The dome holds the air cushion above a pulsation damper's bellows. All heights are from its foot, which stands on a 120 diameter body.

- The bellows' flange, 96 in diameter, fills the lowest 8 and is clamped by the dome; an O-ring on it seals the air.
- The bellows' head is 90 in diameter. Its top stands at 73.6 in mid travel and may rise 7. If the air is lost, the dome must stop it there.
- A levelling valve screws in at the top centre: G1/4, 8 of thread, then a body 10 across that ends 36 below the top face.
- A 5 mm steel yoke with a 32 hole presses on the top at 121. Its four M8 bolts pass outside, on a 133 circle.

Cushion: at least 240 mL in mid travel. Pressure up to 6.9 bar, 15 to 40 °C. Vapour outside. 60 a year.

The cushion's pressure tries to lift the dome with 0.69 × 7,250 mm² = 5.0 kN. Yoke and bolts take that, so the dome needs no flange or thread at its foot and can be a plain turned pot. I turn it from polypropylene rod in two chuckings; a mould would not pay at this number.

The outside is 120, like the body, and leaves 2.5 to the bolts. Inside there are three steps:

- 96.1 for the flange, 8 deep with a lead-in for the O-ring. The wall is thinnest here, 12, at about 3.2 MPa on its inside.
- 92 round the moving bellows, 1 clear each side.
- 84 above height 80.6. This ledge catches the 90 head after exactly 7 of rise.

The upper room brings the cushion to about 280 mL. The roof is 8 thick, the length of the valve's thread. The yoke backs it everywhere but over its 32 hole.

CAD program (OpenSCAD, mm):

```openscad
// Damper dome. Its foot is at z = 54, as z counts from the underside of the whole damper.

$fn = 180;

PUMP_BODY = 38;
BELLOWS_SEAT = 30;
BELLOWS_D = 96;
FLANGE_T = PUMP_BODY - BELLOWS_SEAT;
FOLD_PITCH = 5.4;
FOLD_WALL = 1.6;
FIRST_FOLD = 14.6;
DAMPER_D = 120;
DAMPER_SEAT = 46;
DAMPER_TOP = DAMPER_SEAT + FLANGE_T;
DAMPER_PLATE_T = 5;
DAMPER_BOLT_L = 180;
DAMPER_FOLDS = 9;
DAMPER_FOLD_D = [64, 90];
DAMPER_HEAD = 12;
DAMPER_TRAVEL = 7;
DOME_TOP = DAMPER_BOLT_L - DAMPER_PLATE_T;
DOME_WALL = 8;
DOME_ROOM = 84;
G4 = 13.16;
CHAMFER = 0.5;
ROOM_FILLET = 6;

function fold_gaps(first, count) = [
    for (k = [0 : count - 1])
        let (z = first + k * FOLD_PITCH / 2)
        [z, z + FOLD_PITCH / 2 - FOLD_WALL]
];

// Points on an arc about (x, y), from angle a to angle b.
function arc(x, y, radius, a, b, steps = 24) = [
    for (i = [0 : steps])
        let (t = a + (b - a) * i / steps)
        [x + radius * cos(t), y + radius * sin(t)]
];

DAMPER_GAPS = fold_gaps(FIRST_FOLD + FLANGE_T, 2 * DAMPER_FOLDS);
DAMPER_CROWN = DAMPER_GAPS[len(DAMPER_GAPS) - 1][1] + DAMPER_HEAD;

r = DAMPER_D / 2;
seat = BELLOWS_D / 2 + 0.05;
guide = DAMPER_FOLD_D[1] / 2 + 1;
room = DOME_ROOM / 2;
clamp = DAMPER_TOP + FLANGE_T;
ledge = DAMPER_SEAT + DAMPER_CROWN + DAMPER_TRAVEL;
ceiling = DOME_TOP - DOME_WALL;

rotate_extrude()
    polygon(concat(
        [
            [seat + 0.6, DAMPER_TOP],
            [r, DAMPER_TOP],
            [r, DOME_TOP - CHAMFER],
            [r - CHAMFER, DOME_TOP],
            [G4 / 2, DOME_TOP],
            [G4 / 2, ceiling]
        ],
        arc(room - ROOM_FILLET, ceiling - ROOM_FILLET, ROOM_FILLET, 90, 0),
        [
            [room, ledge],
            [guide, ledge],
            [guide, clamp],
            [seat, clamp],
            [seat, DAMPER_TOP + 1.5]
        ]
    ));
```
